One servo horn must turn both front wheels of a small model car together, through a link across the car. Datum is the horn's pin at the horn's top face: a 3 mm brass sleeve, 4 mm high. The steering arms' pivots lie 16 mm to each side. Each is a flanged sleeve whose underside is 4.2 mm up, with a 2.2 mm thread-forming screw that comes down through it and ends 4.7 mm below that face. The link turns up to 30° on the pin and takes the servo's stall force, 180 N mm at 17.5 mm, so about 10 N. Nothing may hang lower than 4.6 mm under the horn's top face. Dry indoor use, 60 a year.

The gap between horn and sleeves is 4.2 mm, so the rod is 4 mm thick and runs 0.2 mm clear of the horn. I print it solid in PETG, flat on its top face, and drill all three holes in one jig. Their 16 mm spacing keeps both wheels parallel.

The two ends are fixed to their sleeves by the screws and have 1.8 mm pilots. Four millimetres would waste the screws' last thread, so a 1.2 mm boss under each end takes their full 4.7 mm. The bosses sit well to the side of the horn and hang only 1 mm below its top face.

The middle turns on the horn's sleeve, in a 3.1 mm bore. Here the 5.2 mm rod widens to 6.2 mm, which leaves 1.55 mm each side of the hole. At 10 N the net section of 12.4 mm² sees less than 1 MPa in tension.

CAD program (build123d, mm):

```python
"""Tie rod. Origin on its underside, on the horn pin's axis, 0.2 mm above the horn's top face; z up."""

from build123d import *

DOWN = (Align.CENTER, Align.CENTER, Align.MAX)
SIDES = (-1, 1)  # right, left
pilot_d = 1.8
kingpin_y = 16
sleeve_play = 0.1
sleeve_lead_in = 0.3
kingpin_sleeve = dict(d=4, length=11.5, flange_d=7, flange=0.5)
pivot_sleeve = dict(d=3, length=4.5, flange_d=4.5, flange=0.3)
horn_sleeve_d = 3
kingpin_bore, pivot_bore, horn_bore = (d + sleeve_play for d in (kingpin_sleeve["d"], pivot_sleeve["d"], horn_sleeve_d))
rod_wide, rod_thick, rod_eye_d = 5.2, 4, 6.2
rod_boss = 1.2  # more thread under each end


def from_below(x, y, z):
    return Location((x, y, z), (180, 0, 0))


with BuildPart() as rod:
    with BuildSketch():
        SlotCenterToCenter(2 * kingpin_y, rod_wide, rotation=90)
        Circle(rod_eye_d / 2)
    extrude(amount=rod_thick)
    with Locations(from_below(0, 0, 0)):
        CounterSinkHole(horn_bore / 2, horn_bore / 2 + sleeve_lead_in, counter_sink_angle=90)
    with Locations(*[(0, s * kingpin_y) for s in SIDES]):
        Cylinder(rod_wide / 2, rod_boss, align=DOWN)
        Hole(pilot_d / 2)

result = rod.part
```
